- Job: the standing foot of a small turning display toy, and the head of an astronaut figure in another build, so it must look like a helmet.
- Datum: the floor and the vertical spin axis.
- Above it is a disc whose flat underside lies 17.3 mm up. On the axis the disc has a nub 2.4 mm across and 1.5 mm long. A split peg, 4 mm across and 8 mm long, points down 5 mm off the axis. Its barbs are 4.6 mm across and spring out 6.4 mm below the disc.
- Load: 108 g, with the centre of mass up to 40 mm high and 5 mm off the axis. It must not topple on a slope of 8 degrees. The drive can twist it with 9 mN m.
- Room: 20 mm round the axis.
- Children fit and remove it by hand.
- 200,000 a year.

The slope sets the rim. It needs 40 x tan 8° + 5 = 10.6 mm from the axis to the nearest edge. A dome with a rim 29.4 mm across gives 12.2 mm, although the peg's socket puts its centre 2.5 mm off the axis.

I mould it in ABS as an open shell with a 1.3 mm wall, drawn straight off its core. The ribs, ears and band that make it a helmet stand only 0.6 mm proud and nowhere overhang, so they draw with it.

The socket's bore is 3.96 mm, slightly tight on the peg, and ends after 6.4 mm. Below it the hole widens to 4.8 mm so that the barbs can spring out and hold. The core forms this wider part from the open side. A second bore, 2.5 mm across, takes the nub. With two points 5 mm apart, the foot can't swivel on its peg: 9 mN m becomes a side force of 1.8 N.

CAD program (build123d, mm):

```python
"""Helmet, the toy's foot. The origin lies on the floor under the dome's middle, so the spin axis stands at x = -2.5. The socket lies on -x, the ears on the y axis."""

import math
from build123d import *

MID = 35  # the toy's mid-plane above the floor; HEX_Z and LOWER_DISC_Z count from it
WALL = 1.3
DRAFT = 0.75  # degrees
PLAY = 0.2
TIGHT = 0.04
GRIP_L = 3  # length of a fit that has no draft
LEAD_IN = 0.3
FAR = 70  # beyond every piece
HEX_Z = 0.2
DISC_T = 2.3
LOWER_DISC_Z = HEX_Z - 15.6
NUB_D = 2.4
CRANK_R = 5
CRANK_D = 4
CRANK_GRIP = 6.4
CRANK_BARB = 0.3
DOME_R, DOME_SKIRT, DOME_RIM, DOME_RIM_H, DOME_RIB, DOME_BAND_W = 14.2, 2.3, 0.5, 1.5, 0.6, 2
DOME_SOCKET_X, DOME_SOCKET_D, EAR_W, EAR_H, CROSS_RIB_W, CROSS_RIB_L = 7.5, 6.6, 8, 8.5, 1.1, 8
DOME_TOP = MID + LOWER_DISC_Z - DISC_T


def spot(axis, u, v, at):
    return Vector({"x": (at, u, v), "y": (u, at, v), "z": (u, v, at)}[axis])


def rect(u0, u1, v0, v1, r=0):
    return [(u0, v0, r), (u1, v0, r), (u1, v1, r), (u0, v1, r)]


def section(axis, outline, at, inset=0):
    """The wire of an outline of (u, v) or (u, v, corner radius) across an axis, moved inward by inset."""
    points = [Vector(p[0], p[1]) for p in outline]
    hand = math.copysign(1, sum(a.cross(b).Z for a, b in zip(points, points[1:] + points[:1])))
    corners = []
    for k, point in enumerate(points):
        come, go = (point - points[k - 1]).normalized(), (points[(k + 1) % len(points)] - point).normalized()
        left, right = (Vector(-d.Y, d.X) * hand for d in (come, go))
        tip = point + (left + right) * (inset / (1 + left.dot(right)))
        if len(outline[k]) < 3 or not outline[k][2]:
            corners.append([tip])
            continue
        turn = math.atan2(come.cross(go).Z * hand, come.dot(go))
        r = max(outline[k][2] - math.copysign(1, turn) * inset, 0.2)
        run = r * math.tan(abs(turn) / 2)
        corners.append([tip - come * run, tip + (go - come).normalized() * (r / math.cos(turn / 2) - r), tip + go * run])
    corners = [[spot(axis, p.X, p.Y, at) for p in corner] for corner in corners]
    edges = []
    for corner, following in zip(corners, corners[1:] + corners[:1]):
        edges += [Edge.make_three_point_arc(*corner)] if len(corner) == 3 else []
        edges.append(Edge.make_line(corner[-1], following[0]))
    return Wire(edges)


def far_edges(solid, axis, end):
    return [e for e in solid.edges() if all(abs(tuple(e @ t)["xyz".index(axis)] - end) < 1e-4 for t in (0, 0.5, 1))]


def drafted(axis, outline, start, end, draft=DRAFT, inset=0, edge=0):
    """An outline extruded along an axis. It narrows by the draft toward its end, whose edge may be rounded."""
    taper = abs(end - start) * math.tan(math.radians(draft))
    solid = Solid.make_loft([section(axis, outline, start, inset), section(axis, outline, end, inset + taper)], ruled=True)
    return solid.fillet(edge, far_edges(solid, axis, end)) if edge > 0 else solid


def rod(axis, centre, d, start, end, draft=DRAFT, lead_in=0):
    """A round pin, boss or hole along an axis, which narrows toward its end."""
    plane, length = Plane(spot(axis, *centre, start), z_dir=spot(axis, 0, 0, end - start)), abs(end - start)
    solid = Solid.make_cone(d / 2, d / 2 - length * math.tan(math.radians(draft)), length, plane) if draft else Solid.make_cylinder(d / 2, length, plane)
    return solid.chamfer(lead_in, None, far_edges(solid, axis, end)) if lead_in else solid


def bore(axis, centre, d, start, end, lead_in=LEAD_IN, draft=0):
    """A plain seat for a pin or shaft, with a lead-in at its mouth."""
    return rod(axis, centre, d, start, end, draft).fuse(rod(axis, centre, d + 2 * lead_in, start, start + math.copysign(lead_in + 0.1, end - start), 45))


def cut(*tools):
    add(list(tools), mode=Mode.SUBTRACT)


def dome_body(inset=0):
    r = DOME_R - inset
    with BuildPart() as dome:
        with BuildSketch(Plane.XZ):
            with BuildLine():
                Polyline((0, DOME_SKIRT + r), (0, 0), (r + 0.05, 0), (r, DOME_SKIRT))
                RadiusArc((r, DOME_SKIRT), (0, DOME_SKIRT + r), -r)
            make_face()
        revolve()
    return dome.part


def barb_room():
    """Under the helmet's socket, where the crank peg's barbs spring out."""
    return rod("z", (-DOME_SOCKET_X, 0), CRANK_D + 2 * CRANK_BARB + PLAY, DOME_TOP - CRANK_GRIP, DOME_SKIRT, -0.5)


top, socket, key, raised = DOME_TOP, (-DOME_SOCKET_X, 0), (CRANK_R - DOME_SOCKET_X, 0), dome_body(-DOME_RIB)
with BuildPart() as helmet:
    add(dome_body())
    add(rod("z", (0, 0), 2 * (DOME_R + DOME_RIM), 0, DOME_RIM_H))
    add(raised & drafted("z", rect(-DOME_BAND_W / 2, DOME_BAND_W / 2, -FAR, FAR), 0, top + 1, 0.5, -0.1))
    add(raised & drafted("z", rect(-DOME_SOCKET_X, CROSS_RIB_L, -CROSS_RIB_W / 2, CROSS_RIB_W / 2), DOME_R / 2, top + 1, 0.5, -0.1))
    add(raised & drafted("y", [(-EAR_W / 2 - 0.1, 0), (EAR_W / 2 + 0.1, 0), (EAR_W / 2, EAR_H, 3.5), (-EAR_W / 2, EAR_H, 3.5)], -FAR, FAR, 0))
    add(rod("z", socket, DOME_SOCKET_D, top, DOME_R / 2 + 2, -DRAFT))
    add(rod("z", key, NUB_D + 2.2, top, DOME_R, -DRAFT))
    cut(dome_body(WALL))
    add(rod("z", socket, DOME_SOCKET_D, top - 1, top - CRANK_GRIP) & dome_body(WALL / 2))  # the socket goes on inside
    cut(barb_room(), bore("z", socket, CRANK_D - TIGHT, top, top - CRANK_GRIP))
    cut(bore("z", key, NUB_D + PLAY / 2, top, top - GRIP_L))  # the disc's nub keys the helmet against turning on the peg

result = helmet.part
```
